Please design the large gear that drives the hollow reducer in a robot's forearm joint. It sits on the reducer's input sleeve, and a 50 mm cable tube runs through both.

With the sleeve's end face as datum: the sleeve has a 92 mm flange with six M6 threads on a 78 mm circle, and a 62 mm pilot that stands 8 mm out. The housing closes 37 mm beyond that face. The motor's pinion has 36 teeth of module 1.5 and 20° pressure angle. It covers the first 22 mm from the face, and its axis is 94.5 mm from the sleeve's. The pair should have 0.2 mm of play.

At the joint's peak the gear carries about 35 N m. It turns at up to 1,350 rpm in grease, and reverses constantly. We build 300 robots a year with one such gear each.

Centres of 94.5 mm at module 1.5 call for 126 teeth in the pair, so this gear has 90 and a pitch diameter of 135 mm. At 35 N m the teeth carry 520 N. With that little force, a 20 mm face is ample, and the pinion overlaps it by 2 mm at the outer end.

Constant reversal wears soft flanks, so the gear is 16MnCr5, turned, hobbed and case hardened. Its teeth take half of the 0.2 mm play.

The 62 mm bore sits on the sleeve's pilot and centres the teeth; a 1 mm lead-in helps it on. Hardening can move the bore by a few hundredths of a millimetre, so it is ground to 62 H7 afterwards, true to the teeth. Six 6.6 mm holes take the screws. Their friction carries the torque: 35 N m at 39 mm radius is only 0.9 kN.

Around the screws the web is 12 mm thick, in a dish 117 mm across and 8 mm deep. The 6 mm heads of M6 socket screws lie below the gear's face there, so nothing turns outside the gear's own width.

CAD program (build123d, mm):

```python
"""J4 centre gear."""

import math
from collections import namedtuple
from build123d import *

LEAD_IN = 1


def polar(radius, angle, centre=(0, 0)):
    return centre[0] + radius * math.cos(math.radians(angle)), centre[1] + radius * math.sin(math.radians(angle))


def circle_of(count, diameter, start=0, centre=(0, 0)):
    return [polar(diameter / 2, start + 360 * k / count, centre) for k in range(count)]


Thread = namedtuple("Thread", "pitch core clear head key spot")
METRIC = {
    4: Thread(0.7, 3.3, 4.5, 7, 3, 8),
    5: Thread(0.8, 4.2, 5.5, 8.5, 4, 10),
    6: Thread(1, 5, 6.6, 10, 5, 12),
    8: Thread(1.25, 6.8, 9, 13, 6, 15),
    10: Thread(1.5, 8.5, 11, 16, 8, 18),
    12: Thread(1.75, 10.2, 13.5, 18, 10, 20),
    16: Thread(2, 14, 17.5, 24, 14, 26),
}


class Screws(namedtuple("Screws", "size length grip spots")):
    """A set of like screws: grip is what lies under their heads, spots are their places on the joint face."""

    @property
    def tapped(self):
        return math.ceil(self.length - self.grip + 1.5 * METRIC[self.size].pitch)

    @property
    def drilled(self):
        return math.ceil(self.tapped + 2 * METRIC[self.size].pitch)


Stage = namedtuple("Stage", "module pinion wheel width length hub pilot flange web washer screws")
J4_STAGE = Stage(1.5, 36, 90, 20, 64, 38, 62, 92, 12, (32, 6), Screws(6, 20, 12, circle_of(6, 78, 30)))
BACKLASH = 0.2  # of a pair: it outlasts 0.15 on the centre distance and the growth in hardening


def outline(corners):
    """A face through corners (x, y) or (x, y, radius)."""
    points = [Vector(c[0], c[1]) for c in corners]
    bends = []
    for k, (point, corner) in enumerate(zip(points, corners)):
        if len(corner) < 3 or not corner[2]:
            bends.append((point, None, point))
            continue
        a, b = (points[k - 1] - point).normalized(), (points[(k + 1) % len(points)] - point).normalized()
        half, r = math.acos(a.dot(b)) / 2, corner[2]
        bends.append((point + a * (r / math.tan(half)), point + (a + b).normalized() * (r / math.sin(half) - r), point + b * (r / math.tan(half))))
    return closed(bends)


def closed(bends):
    """A face from arcs (start, middle, end) and the straights between them."""
    curves = []
    for (start, middle, end), following in zip(bends, bends[1:] + bends[:1]):
        if middle is not None:
            curves.append(Edge.make_three_point_arc(start, middle, end))
        if (Vector(end) - Vector(following[0])).length > 1e-6:
            curves.append(Edge.make_line(end, following[0]))
    return Face(Wire(curves))


def pad(face, plane, z0, z1, mode=Mode.ADD, edge=(0, 0)):
    """Extrudes a face from z0 to z1 of a plane; edge rounds the rim at each end."""
    with BuildPart() as feature:
        extrude(plane.offset(z0) * face, amount=z1 - z0, dir=plane.z_dir)
        for z, radius in zip((z0, z1), edge):
            if radius:
                fillet([e for e in feature.edges() if all(abs(plane.to_local_coords(e @ t).Z - z) < 1e-4 for t in (0, 0.5, 1))], radius)
    add(feature.part, mode=mode)


def turned(corners):
    """The solid that a half section (radius, z[, corner radius]) sweeps about z."""
    with BuildPart() as feature:
        revolve(Plane.XZ * outline(corners), Axis.Z)
    return feature.part


def turn(corners, plane=Plane.XY, mode=Mode.ADD, spots=((0, 0),)):
    tool = turned(corners)
    with Locations([plane.location * Pos(x, y) for x, y in spots]):
        add(tool, mode=mode)


def bore(corners, plane=Plane.XY, spots=((0, 0),)):
    turn(corners, plane, Mode.SUBTRACT, spots)


def clear(plane, screws, sink=0, spot=0):
    """Clearance holes above a plane; sink is the depth of a spot face or counterbore over the heads' seat."""
    hole, seat_r = METRIC[screws.size].clear / 2, (spot or METRIC[screws.size].spot) / 2
    top = [(seat_r, screws.grip), (seat_r, screws.grip + sink), (0, screws.grip + sink)] if sink else [(0, screws.grip)]
    bore([(0, 0), (hole, 0), (hole, screws.grip), *top], plane, screws.spots)


def gear(module, teeth):
    """The outline of a 20 degree spur gear with a tooth on +x."""
    pitch = module * teeth / 2
    base, tip, root = pitch * math.cos(math.radians(20)), pitch + module, pitch - 1.25 * module
    roll = lambda r: math.degrees(math.tan(a := math.acos(min(base / r, 1))) - a)
    half = lambda r: math.degrees((math.pi * module - BACKLASH) / (4 * pitch)) + roll(pitch) - roll(r)
    foot = max(base, root + 0.01)
    flanks = []
    for k in range(teeth):
        for side in (-1, 1):
            at = lambda r: polar(r, 360 * k / teeth + side * half(r))
            flank = [(at(root), None, at(root))] * (base > root) + [(at(foot), at((foot + tip) / 2), at(tip))]
            flanks += flank if side < 0 else [bend[::-1] for bend in flank[::-1]]
    return closed(flanks)


def wheel_dish(stage):
    return stage.module * (stage.wheel - 12)


stage = J4_STAGE

r = stage.pilot / 2
with BuildPart() as part:
    pad(gear(stage.module, stage.wheel), Plane.XY, 0, stage.width)
    bore([(0, 0), (r + LEAD_IN, 0), (r, LEAD_IN), (r, stage.web), (wheel_dish(stage) / 2, stage.web, 0.8), (wheel_dish(stage) / 2, stage.width), (0, stage.width)])
    clear(Plane.XY, stage.screws)

result = part.part
```
